Every boom joint of our drill rig turns on a hardened, ground pin of 49.92 mm in steel bosses. We need the plain bearing between them, ten to a machine, so 600 a year.

Each boss has a 60 mm bore with a 2 mm lead-in, and a 90 mm outside diameter. Two bosses, 50 mm long, take one bearing each. The others take one from each end, and the shortest of these is 91 mm long; leave at least 7 mm free between the two for grease. Between the boss's end and the fork beside it are 4.5 mm, of which 0.5 mm must stay as end play.

In motion the slewing joint is worst: 81 kN radially and about 7 kN of thrust against the fork, swinging through 100° at 10°/s. At rest, another joint can see 132 kN. Grease comes through the pin. Rock dust is everywhere.

Slow swinging under high load, with grease and dust, suits phosphor bronze on a hardened pin. I turn the bush from bronze tube, with seat and bore in one chucking so that they run true to each other.

It reaches 40 mm into the boss, which leaves 11 mm for grease where two share a 91 mm boss. With the flange the bore bears over about 43 mm: 81,000 / (43 x 50) = 38 MPa in motion, and 61 MPa at rest. A 4 mm flange of 75 mm diameter takes the thrust and leaves the 0.5 mm of play.

The outside is 60.06 mm, a press fit. Pressing in closes the bore by about 0.05 mm, so it is made 50.05 mm and ends near 50.00, with 0.08 mm of play on the pin. The inner end is chamfered to enter the boss.

The model, in CadQuery:

```python
"""Pivot bush."""

import cadquery as cq

PIN_D = 50
BUSH_OD, BUSH_L, BUSH_FLANGE_D, BUSH_FLANGE_T, BUSH_PRESS = 60, 40, 75, 4, 0.06
BUSH_CLOSING = 0.05  # a bush is bored larger by what pressing it in takes away
SIDE = "XZ"


def section(*points):
    """Half the section of a round piece, from (diameter, height) pairs."""
    return cq.Workplane(SIDE).polyline([(d / 2, z) for d, z in points]).close()


bore, outside = PIN_D + BUSH_CLOSING, BUSH_OD + BUSH_PRESS
bush = section(
    (bore + 2, BUSH_FLANGE_T),
    (BUSH_FLANGE_D, BUSH_FLANGE_T),
    (BUSH_FLANGE_D, 0),
    (outside, 0),
    (outside, 1 - BUSH_L),
    (outside - 2, -BUSH_L),
    (bore, -BUSH_L),
    (bore, BUSH_FLANGE_T - 1),
).revolve(360, (0, 0, 0), (0, 1, 0))

result = bush
```
